The cap closes the top of an outrunner motor's rotor and carries the propeller. 1,200 a year. Datum: the motor's mounting face, z up along the axis, mm.

- Shaft: 6.53 seat, standing on an 8.2 collar whose top is at z = 25.5. At z = 31 it narrows to 6.
- Steel ring: bore 46.2 JS7, outside 50.5, top at z = 26. It hangs from the cap.
- Fourteen magnets inside the ring, each 20° wide, bore 42.6, top at z = 24. They need even spacing.
- Stator: 42 across. Its windings reach z = 26.6 between radius 12 and 19, and need cooling air.
- Propeller: 6 bore, 20 hub face, clamped down by an M6 nut.

The torque is up to 1.07 N m at speeds up to 13,000 rpm. The propeller must not slip. Air is -20 to 45 °C.

With 0.3 mm between magnets and stator, concentricity comes first. The cap is turned from 7075-T6 bar, with shaft bore and ring spigot cut in one chucking, then milled and anodised with its seats masked.

- The bore is 6.5 mm, a 0.03 mm press on the shaft. The spigot is 46.27 mm, on average 0.07 mm tight in the ring. Below it a 46.1 mm step leads the ring on.
- Fourteen notches, 2.5 mm deep and 20.4° wide, space the magnets.
- The ceiling at z = 27.5 clears the windings by 0.9 mm.
- Five pairs of spokes leave open windows for air. Each bar is 2.4 x 3.5 mm. At full torque it carries 5 N at the rim, about 16 MPa.
- The propeller face is at z = 31.5, above the shaft's step, so the hub seats on the cap. Twenty-five dimples grip it.

CAD program (build123d, mm):

```python
"""Bell cap."""

import math
from build123d import *

STATOR_D = 42
STATOR_H = 14
STATOR_Z = 10
STATOR_TOP = STATOR_Z + STATOR_H
AIR_GAP, MAGNET_T, POLES, MAGNET_ARC = 0.3, 1.8, 14, 20  # leaves 2.15 of flux ring to carry the magnets' field
BELL_D = 50.5
SKIRT_TOP = 26
MAGNET_BORE = STATOR_D + 2 * AIR_GAP
SKIRT_BORE = MAGNET_BORE + 2 * MAGNET_T
SPIGOT_D, COMB_D = SKIRT_BORE + 0.07, SKIRT_BORE - 0.1  # the comb leads the flux ring onto the spigot's press fit
COMB_H, COMB_PLAY = 2.5, 0.4  # the cap's teeth set the magnets' pitch; play in degrees
COMB_Z, NOTCH_ARC = STATOR_TOP - COMB_H, MAGNET_ARC + COMB_PLAY
HUB_Z, HUB_D, CEILING_Z = 25.5, 13, 27.5
RIM_Z, TIP_Z, SPOKE_Z, SEAT_Z, SEAT_D = 29, 29.3, 31, 31.5, 20
SPOKES, SPOKE_GAP, SPOKE_W, TIP_D, TIP_BEVEL, WINDOW_FROM, WINDOW_R = 5, 3.6, 2.4, 52.8, 0.8, 10.8, 1.6
DIMPLES, DIMPLE_D = [(6, 10, 18), (8.4, 15, 0)], 1.2  # radius, count, first angle: they grip the propeller
SHAFT_SEAT = 6.5
CHAMFER = 0.3
DOWN = (Align.CENTER, Align.CENTER, Align.MAX)


def turned(points):
    """The section (radius, z) of a round piece."""
    with BuildSketch(Plane.XZ) as section:
        Polygon(*points, align=None)
    return section.sketch


def spoke_bars():
    """The ten bars of the bell, seen from above."""
    with BuildSketch() as bars:
        with PolarLocations(0, SPOKES):
            with Locations(*[(0, s * (SPOKE_GAP + SPOKE_W) / 2) for s in (1, -1)]):
                Rectangle(TIP_D, SPOKE_W, align=(Align.MIN, Align.CENTER))
    return bars.sketch


def bell_windows():
    """The slots between the bars of a pair, and the sectors between the pairs."""
    with BuildSketch() as windows:
        Circle(MAGNET_BORE / 2)
        Circle(WINDOW_FROM, mode=Mode.SUBTRACT)
        add(spoke_bars(), mode=Mode.SUBTRACT)
        fillet(windows.vertices(), WINDOW_R)
    return windows.sketch


c, spigot, comb, bore = CHAMFER, SPIGOT_D / 2, COMB_D / 2, SHAFT_SEAT / 2
with BuildPart() as cap:
    revolve(turned([(bore + c, HUB_Z), (HUB_D / 2, HUB_Z), (HUB_D / 2, CEILING_Z), (MAGNET_BORE / 2, CEILING_Z), (MAGNET_BORE / 2, COMB_Z), (comb - c, COMB_Z),
                    (comb, COMB_Z + c), (comb, STATOR_TOP), (spigot, STATOR_TOP + c), (spigot, SKIRT_TOP), (BELL_D / 2, SKIRT_TOP), (BELL_D / 2, TIP_Z), (TIP_D / 2, TIP_Z),
                    (TIP_D / 2, SPOKE_Z - TIP_BEVEL), (TIP_D / 2 - TIP_BEVEL, SPOKE_Z), (SEAT_D / 2, SPOKE_Z), (SEAT_D / 2, SEAT_Z), (bore, SEAT_Z), (bore, HUB_Z + c)]), Axis.Z)
    with BuildSketch(Plane.XY.offset(COMB_Z)):  # a notch for each magnet
        with PolarLocations(0, POLES):
            Polygon(*[(r, s * r * math.tan(math.radians(NOTCH_ARC / 2))) for r, s in ((HUB_D, -1), (TIP_D / 2, -1), (TIP_D / 2, 1), (HUB_D, 1))], align=None)
    extrude(amount=COMB_H, mode=Mode.SUBTRACT)
    with BuildSketch(Plane.XY.offset(RIM_Z)):  # the rim lies lower than the bars
        Circle(TIP_D)
        Circle(MAGNET_BORE / 2 - 2 * WINDOW_R, mode=Mode.SUBTRACT)
        add(spoke_bars(), mode=Mode.SUBTRACT)
    extrude(amount=SEAT_Z - RIM_Z, mode=Mode.SUBTRACT)
    with BuildSketch(Plane.XY.offset(CEILING_Z)):
        add(bell_windows())
    extrude(amount=SEAT_Z - CEILING_Z, mode=Mode.SUBTRACT)
    with Locations((0, 0, SEAT_Z)):
        for radius, count, first in DIMPLES:
            with PolarLocations(radius, count, first):
                Cone(0, DIMPLE_D / 2, DIMPLE_D / 2, align=DOWN, mode=Mode.SUBTRACT)

result = cap.part
```
